Please design the plate on which a lift carries either a drone's battery or a parcel, both at least 200 x 300 mm underneath.

The origin is the plate's centre, with its top face as z = 0.
- It sinks through a window in a storage rack, leaving the load behind on the rack. The window covers x -130 to 90 and y ±120.
- An aluminium upright, 40 mm square, supports it from below at x -52, y 0.
- A turning key of 20 mm diameter comes up through the centre and ends 0.2 mm below the top.
- The key's servo hangs on four M3 studs, 4.5 mm long, at x -14.65 and 34.85, y ±5. Nothing may stand above the top face.

The load is up to 7 kg, evenly spread. Sixty a year, used in a dry, unheated cabinet.

A flat plate does everything here, so it is laser cut from 5 mm aluminium 6061 and needs no bending. It measures 160 x 230 mm. That leaves 5 mm to the rack's window at each end and 10 mm on the tighter side, while the parcel still overhangs it all round and rests on the rack when the tray sinks. The corners have a 10 mm radius.

The upright stands off centre, so the plate overhangs it by 112 mm. That part carries about 48 N at 56 mm, or 2.7 N m. Even if only a strip as wide as the upright worked, the stress would be 2,700 / 167 = 16 MPa.

Thickness also suits the studs: four M3 threads go right through, and 4.5 mm of stud stays below the top face. The centre hole is 21 mm, half a millimetre clear of the key all round. The upright is welded on underneath.

The part in build123d (millimetres):

```python
"""Tray. Here z = 0 is the underside, and the top face lies at z = 5."""

from build123d import *

CUT = Mode.SUBTRACT
SIDES = (1, -1)
SERVO_EARS = [(x, s * 5) for x in (14.65, -34.85) for s in SIDES]
TRAY = (160, 230)
TRAY_T = 5


def sheet(blank, t, *bores):
    """A flat piece with holes, each kind given as (diameter, places)."""
    with BuildPart() as plate:
        with BuildSketch():
            add(blank)
            for d, places in bores:
                with Locations(*places):
                    Circle(d / 2, mode=CUT)
        extrude(amount=t)
    return plate.part


def panel(x, y, r=0, windows=()):
    """A rectangle between two values on each axis, less windows (middle, size)."""
    with BuildSketch() as blank:
        with Locations((sum(x) / 2, sum(y) / 2)):
            Rectangle(x[1] - x[0], y[1] - y[0])
        if r:
            fillet(blank.vertices(), r)
        for middle, size in windows:
            with Locations(middle):
                RectangleRounded(*size, 3, mode=CUT)
    return blank.sketch


def about(size):
    return -size / 2, size / 2


KEY_BOLTS = [(-x, y) for x, y in SERVO_EARS]
KEY_D = 20

result = sheet(panel(about(TRAY[0]), about(TRAY[1]), 10), TRAY_T, (KEY_D + 1, [(0, 0)]), (3, KEY_BOLTS))
```
